Where a robot's drive shaft leaves the hull, this part carries the shaft, holds the gearbox inside and keeps water out. The wall is 2.5 mm sheet with a 60.5 mm hole, backed outside by an 8 mm plate with a 60.2 mm hole, and both have four holes for M8 screws on an 84 mm circle; the gearbox's face lies 24 mm inside the wall, with a 52 mm pilot 4 mm long and four M6 screws on the same circle, turned 45 degrees. The 25 mm shaft runs in a 6205 bearing (52 × 15 mm) and has a 30 mm collar for a 30 × 47 × 7 lip seal; its other bearing is 128 mm outside the wall's inner face, a chain pulls it with 2,230 N 24 mm outside that face, the gearbox reacts with 86 N m, and 80 housings are needed a year.

Every fit here is round and on one axis, so I turn the part from aluminium 6061. One 52 mm bore takes both the gearbox's pilot and the bearing, which lines them up. The bearing's middle lies 12.5 mm inside the wall, so it takes 2,230 × 104 / 140.5 = 1,650 N. On a seat of 52 × 15 mm that is 2 MPa.

A 60 mm spigot passes wall and plate and ends flush with the plate. It holds the lip seal in a 47 mm bore, 7.5 mm deep.

The flange is 24 mm thick and 110 mm across. An O-ring groove of 102 mm mean diameter lies outside the M8 screws, whose threads are blind, so water that follows a screw gets no further. The gearbox's screws each carry 86 / 0.042 / 4 = 510 N, in M6 threads 14 mm deep.

CAD program (build123d, mm):

```python
"""Bearing housing. z = 0 is the gearbox's face, 24 mm inside the wall's inner face; z points out of the hull."""

import math
from build123d import *

def polar(radius, angle, centre=(0, 0)):
    return centre[0] + radius * math.cos(math.radians(angle)), centre[1] + radius * math.sin(math.radians(angle))


COARSE = {3: 0.5, 4: 0.7, 5: 0.8, 6: 1, 8: 1.25, 10: 1.5}
BEARINGS = {"708": (8, 22, 7), "6001": (12, 28, 8), "6002": (15, 32, 9), "6205": (25, 52, 15), "6804": (20, 32, 7), "7902": (15, 28, 7), "6812": (60, 78, 10)}
HULL_Y, HULL_T = 165, 2.5
WALL_Y = HULL_Y - HULL_T
INNER_T = 8
INNER_Y = HULL_Y + INNER_T
HOUSING_D, HOUSING_T, HOUSING_PILOT, HOUSING_PCD = 110, 24, 60, 84
HOUSING_Y = WALL_Y - HOUSING_T
HOUSING_GROOVE = (102, 2.8, 1.5)  # mean diameter, width, depth; the pilot and the four blind screws lie inside it
REDUCER_PILOT = 4
UP, DOWN = (0, 0, 1), (0, 0, -1)


def half_section(*corners):
    """Half the section of a round piece about Z, from corners (diameter, z) or (diameter, z, chamfer)."""
    spots, points = [Vector(c[0] / 2, c[1]) for c in corners], []
    for k, (spot, given) in enumerate(zip(spots, corners)):
        beside = (spots[k - 1], spots[(k + 1) % len(spots)])
        points += [spot + (other - spot).normalized() * given[2] for other in beside] if len(given) > 2 else [spot]
    return outline([(p.X, p.Y) for p in points], Plane.XZ)


def outline(points, plane=Plane.XY):
    """A polygon; a corner (x, y, radius) is rounded."""
    flat = [p[:2] for p in points]
    clockwise = sum(a[0] * b[1] - a[1] * b[0] for a, b in zip(flat, flat[1:] + flat[:1])) < 0
    with BuildSketch(plane) as sketch:
        Polygon(*(flat[::-1] if clockwise else flat), align=None)
        for x, y, radius in (p for p in points if len(p) > 2):
            fillet(sketch.vertices().sort_by_distance((x, y, 0))[0], radius)
    return sketch.sketch


def ring(diameter, count, start=0, centre=(0, 0)):
    return [polar(diameter / 2, start + k * 360 / count, centre) for k in range(count)]


def tapped(at, along, d, length, pitch=None):
    pitch = pitch or COARSE[d]
    return {"at": at, "along": along, "d": round(d - pitch + 0.01, 1), "depth": length + 2.5 * pitch, "tap": d, "tap_depth": length, "pitch": pitch}


def drill(holes):
    """Cuts the holes in the piece that is being built."""
    for hole in holes:
        d, start, depth = hole["d"], -0.02, hole["depth"]
        entry = [(d, start)]
        if "ream" in hole:
            entry = [(hole["ream"], start), (hole["ream"], depth - 0.5), (d, depth - 0.5)]
        if "tap" in hole:
            entry = [(hole["tap"], start), (hole["tap"], hole["tap_depth"]), (d, hole["tap_depth"])]
        if "countersink" in hole:
            entry = [(hole["countersink"] - 2 * start, start), (d, (hole["countersink"] - d) / 2)]
        plane = Plane(hole["at"], z_dir=hole["along"])
        section = half_section((0, start), *entry, (d, depth), (0, depth + 0.3 * d))
        revolve(section.moved(plane.location), Axis(hole["at"], hole["along"]), mode=Mode.SUBTRACT)


HOUSING_HOLES = [*(tapped((*p, HOUSING_T), DOWN, 8, 16.5) for p in ring(HOUSING_PCD, 4)), *(tapped((*p, 0), UP, 6, 14) for p in ring(HOUSING_PCD, 4, 45))]


def housing_section():
    bore, seat, width = BEARINGS["6205"]
    top, floor = INNER_Y - HOUSING_Y, REDUCER_PILOT + width
    return half_section((seat, 0, 0.8), (HOUSING_D, 0, 1), (HOUSING_D, HOUSING_T, 0.5), (HOUSING_PILOT, HOUSING_T), (HOUSING_PILOT, top, 1), (47, top, 0.5),
                        (47, top - 7.5), (44, top - 7.5), (44, floor), (seat, floor))


mean, wide, deep = HOUSING_GROOVE
with BuildPart() as housing:
    revolve(housing_section(), Axis.Z)
    with BuildSketch(Plane.XY.offset(HOUSING_T)):
        Circle((mean + wide) / 2)
        Circle((mean - wide) / 2, mode=Mode.SUBTRACT)
    extrude(amount=-deep, mode=Mode.SUBTRACT)  # O-ring against the hull
    drill(HOUSING_HOLES)

result = housing.part
```
